Inside a pipette's handle, this part carries the thumb's push from a button down to a ring that throws off the tips, moving 5 mm down at about 17 N, with 60 N from a rough user. From the handle's axis and lower edge, the ring's flat top lies 7.4 up and spans radii 3.8 to 6.9; the button's socket is 101.2 up and runs forward to 28 ahead, where the thumb presses; between them stand a Ø11 barrel, slotted up to 24, and a Ø20 motor from 34.5 to 49.5 up. Two guides 2.7 mm wide, 12.5 ahead of the axis, sit at 33.5 and 87.5 up, and a return spring of 3.1 mm bore stands on the lower one and must push the part up from 47.5, with 0.9 N at rest and 2 N when pressed; 5,000 a year.

A straight rod over the ring would run into the motor, so this one is cranked. It starts 5.5 mm ahead of the axis, over the middle of the ring, and leans out at 30° to 12.5 mm, which clears the motor by 1.25 mm. A last bend turns it forward into the button.

Bent wire does all this in one piece. At Ø2.5 it runs in the guides with 0.2 mm of play and passes through the spring.

The arm sets the material: 60 N × 15.5 mm on 1.53 mm³ is 610 MPa, and about 750 at the inside of the bend. Annealed stainless would stay bent; spring-hard 301 does not. Its bends need room, so the centre radii are 6 mm at the crank and 5 mm at the arm.

A 1 mm cross hole at 48 mm takes a pin for the spring to push on. It runs sideways, along the neutral axis of the bending, so it costs little strength.

The model, in CadQuery:

```python
"""Ejector rod."""

from math import cos, radians, sin, tan
import cadquery as cq

ROD, ROD_Y, ROD_TIP_Y, ROD_LOW, ROD_TOP, CRANK_Z, CRANK_ANGLE, CRANK_RADIUS = 2.5, -12.5, -5.5, 7.4, 101.2, 18.5, 30, 6
ARM_END = -28
ARM_RADIUS = 5
ROD_PIN = 1
ROD_PIN_Z = 48

rise = (ROD_TIP_Y - ROD_Y) / tan(radians(CRANK_ANGLE))
setback = CRANK_RADIUS * tan(radians(CRANK_ANGLE / 2))  # from a crank's corner to the ends of its bend
dy, dz = setback * sin(radians(CRANK_ANGLE)), setback * cos(radians(CRANK_ANGLE))

# cranked past the motor; its arm reaches forward under the thumb
path = (
    cq.Workplane("YZ")
    .moveTo(ROD_TIP_Y, ROD_LOW)
    .lineTo(ROD_TIP_Y, CRANK_Z - setback)
    .tangentArcPoint((ROD_TIP_Y - dy, CRANK_Z + dz), relative=False)
    .lineTo(ROD_Y + dy, CRANK_Z + rise - dz)
    .tangentArcPoint((ROD_Y, CRANK_Z + rise + setback), relative=False)
    .lineTo(ROD_Y, ROD_TOP - ARM_RADIUS)
    .tangentArcPoint((ROD_Y - ARM_RADIUS, ROD_TOP), relative=False)
    .lineTo(ARM_END, ROD_TOP)
)
rod = cq.Workplane("XY", origin=(0, ROD_TIP_Y, ROD_LOW)).circle(ROD / 2).sweep(path)
pin_hole = cq.Workplane("YZ").center(ROD_Y, ROD_PIN_Z).circle(ROD_PIN / 2).extrude(ROD, both=True)

result = rod.cut(pin_hole)
```
